- Foot of a folding handle's leg; it locks the handle upright.
- Datum: leg pivot, angles from the leg's axis. The leg is steel tube, 25 mm outside with a 2 mm wall, ending 30 mm below the pivot.
- Latch bar: 10 mm round, 42 mm from the pivot and 25° behind the axis when locked. A spring holds it there; it can be pushed straight out to 60 mm.
- Stop pin: 10 mm, at 44.5 mm, 22° ahead.
- As the handle is raised, this part swings forward past the bar and must push it aside by itself. It then has to hold with little rattle.
- Bracket plates on either side are 26 mm apart.
- Load: 3.2 kN against the bar.
- The handle has a bright plated finish.
- Two per cart, 3,000 a year.

The working faces are all in one plane, so a laser-cut plate gives them in one go. I use 10 mm S355, welded to the tube and chromed together with the handle.

A tongue 18 mm wide reaches 15 mm up into the tube. Its diagonal is 20.6 mm, so it fits the 21 mm bore and locates the toe for welding. If the tongue took all the bending, 3,200 N x 14 mm / 540 mm³ would be 83 MPa.

The back face catches the latch bar. It is tapered by 5°, so the spring draws the bar in until most of the play is gone. The front is an arc of 46.4 mm radius with two uses: it pushes the bar outward as the handle comes up, and it rests on the stop pin once upright. The tip is trimmed to 50 mm from the pivot. With the bar pushed out its near side is at 55 mm, so the toe passes with 5 mm to spare.

The model, in CadQuery:

```python
"""Toe. Welded into the foot of each leg: its back catches on the latch bar; its front is a ramp that leads the bar in, and rests on the stop pin."""

from math import cos, radians, sin, tan
import cadquery as cq

PLAY = 0.1  # gap between the locked latch bar and the back face
ARM_T = 10
LEAN = 4
HOOP_FOOT = 30
LATCH_D = 10
LATCH_R = 42
LATCH_ANGLE = 21
STOP_D = 10
STOP_R = 44.5
STOP_ANGLE = -26
TOE_R, RAMP_ANGLE, CATCH_TAPER = 50, 30, 5  # the ramp pushes the latch bar within this angle of its slot


def below(r, angle):
    """A sketch point at r under the origin, swung rearward by angle."""
    return cq.Vector(-r * sin(radians(angle)), -r * cos(radians(angle)))


flank, ramp = LATCH_ANGLE + LEAN - CATCH_TAPER, radians(RAMP_ANGLE)
catch = below(LATCH_R, LATCH_ANGLE + LEAN) + below(LATCH_D / 2 + PLAY, flank - 90)
ramp_centre = below(STOP_R * tan(ramp), STOP_ANGLE + LEAN + 90)

tip = cq.Workplane("XZ").circle(TOE_R).extrude(ARM_T, both=True)
front = (
    cq.Workplane("XZ")
    .moveTo(ramp_centre.x, ramp_centre.y)
    .circle(STOP_R / cos(ramp) - STOP_D / 2)
    .extrude(ARM_T, both=True)
)
toe = (
    cq.Workplane("XZ")
    .polyline([
        (9, -HOOP_FOOT),
        (9, -15),
        (-9, -15),
        (-9, -HOOP_FOOT),
        (catch - below(6, flank)).toTuple()[:2],
        (catch + below(20, flank)).toTuple()[:2],
        (30, -60),
        (30, -HOOP_FOOT),
    ])
    .close()
    .extrude(ARM_T / 2, both=True)
    .intersect(tip)
    .intersect(front)
)

result = toe
```
